In a robotic lawn mower a round motor cup slides up and down through the sealed chassis to set the cutting height. This part closes the gap round it.

Datum: the chassis's seat is z = 0, on the cup's axis.

- Seat: a ring from 62.5 to 65.5 mm radius. A flange clamps down to z = 1.9 above it.
- Cup: 41 mm radius, with its foot at z = -46 in mid travel; it moves 20 mm each way, and 0.6 mm more at the top. The foot has an outside step 1.6 mm deep and 2.4 mm high, closed from below by a screwed plate.
- Room: outside, a well of 62.5 mm radius; inside, greased guides reach 46.5 mm radius. The fixed ones end at z = -14, those on the cup 14 mm above its foot.
- The cup sinks by its own 9 N; this part may push back with 5 N at most.
- Keeps out hose water, clippings and soil, outdoors for years.
- 30,000 a year.

It must fold by 40 mm and hardly push back, so it is soft EPDM of 40 Shore A, which also stands weather. Mineral grease would swell it, so the guides must be greased with silicone grease. It is moulded round a core from which the folds are stripped.

Four folds run between 48.5 mm inside radius and about 61 mm outside, which keeps them off guides and well. Their eight flanks are 0.9 mm thick, or 7.2 mm when stacked. At the top of the travel 9.4 mm remain, so they fit. At the bottom the folded part spans 50 mm, and the flanks only unfold; they need not stretch. I estimate 3 N of push at the lowest setting, to be tested.

Both ends seal by being clamped. The upper flange is 1.6 mm thick with a 0.9 mm bead under it, squeezed from 2.5 to 1.9 mm, about a quarter. The lower lip is 3 mm high in the 2.4 mm step, squeezed by a fifth. Cuffs of 1.8 mm keep the ends in shape.

The model, in FreeCAD:

```python
"""Bellows, drawn in mid travel. The chassis's seat, z = 0 in the brief, lies at z = 120 here."""

import math
import FreeCAD as App
import Part
from FreeCAD import Vector

CUP_R = 41
CUP_Z = 74
POCKET_Z = 120
CUFF_R = 51.3
DRUM_Z = 121.9
X = Vector(1, 0, 0)


def tan(degrees):
    return math.tan(math.radians(degrees))


def tube(r0, r1, z0, z1, draft=0.5):
    """A ring wall with its root at z0, drafted inside and out."""
    taper = abs(z1 - z0) * tan(draft)
    return turned([(r0, z0), (r1, z0), (r1 - taper, z1), (r0 + taper, z1)])


def turned(profile):
    """A solid of revolution about z from its section: corners (r, z)."""
    points = [Vector(r, 0, z) for r, z in profile]
    section = Part.Face(Part.makePolygon(points + points[:1]))
    return section.revolve(Vector(0, 0, 0), Vector(0, 0, 1), 360)


LIP, LIP_SQUEEZE = (1.6, 2.4), 0.6      # the step at the cup's foot that takes the bellows, whose lip is this much thicker
FOLDS, FOLD_WALL, CUFF = 4, 0.9, 1.8    # in 40 Shore A: about 3 N at the end of its travel, against the 9 N of weight that lower the cup
BRIM, BEAD = (65.4, 1.6), (64, 0.9)     # its flange's radius and thickness; the sealing bead under it is squeezed by a quarter of their height


def bellows_line():
    """The inside of the bellows, from the cup's foot up to the flange that clamps it to the seat."""
    low, high = CUP_Z + 7, POCKET_Z - 9
    folds = [(48.5 if k % 2 else 58.5, low + (high - low) * (k + 1) / (2 * FOLDS)) for k in range(2 * FOLDS - 1)]
    return [(CUP_R - 0.1, CUP_Z), (CUP_R - 0.1, low), *folds, (CUFF_R, high), (CUFF_R, DRUM_Z)]


def bellows_outside(inner):
    """A cuff at each end; between them every flank, steep or shallow, has the same wall."""
    points, walls = [Vector(r, z, 0) for r, z in inner], [CUFF, *[FOLD_WALL] * 2 * FOLDS, CUFF]
    ways = [(b - a).normalize() for a, b in zip(points, points[1:])]
    mitres = [(a * after - b * before) * (1 / a.cross(b).z) for a, b, before, after in zip(ways, ways[1:], walls, walls[1:])]
    return [(p.x + move.x, p.y + move.y) for p, move in zip(points, [X * CUFF, *mitres, X * CUFF])]


inner = bellows_line()
outer = bellows_outside(inner)
bellows = turned(inner[::-1] + outer)
lip = tube(CUP_R - LIP[0] + 0.2, CUP_R + 0.5, CUP_Z, CUP_Z + LIP[1] + LIP_SQUEEZE, 0)     # the screwed plate clamps this lip under the cup
(brim_r, thick), (r, high) = BRIM, BEAD
z = DRUM_Z - thick
brim = turned([(CUFF_R + 1, z), (r - 0.8, z), (r - 0.3, z - high), (r + 0.3, z - high), (r + 0.8, z), (brim_r, z), (brim_r, DRUM_Z), (CUFF_R + 1, DRUM_Z)])

result = bellows.fuse(lip).fuse(brim).removeSplitter()
Part.show(result)
```
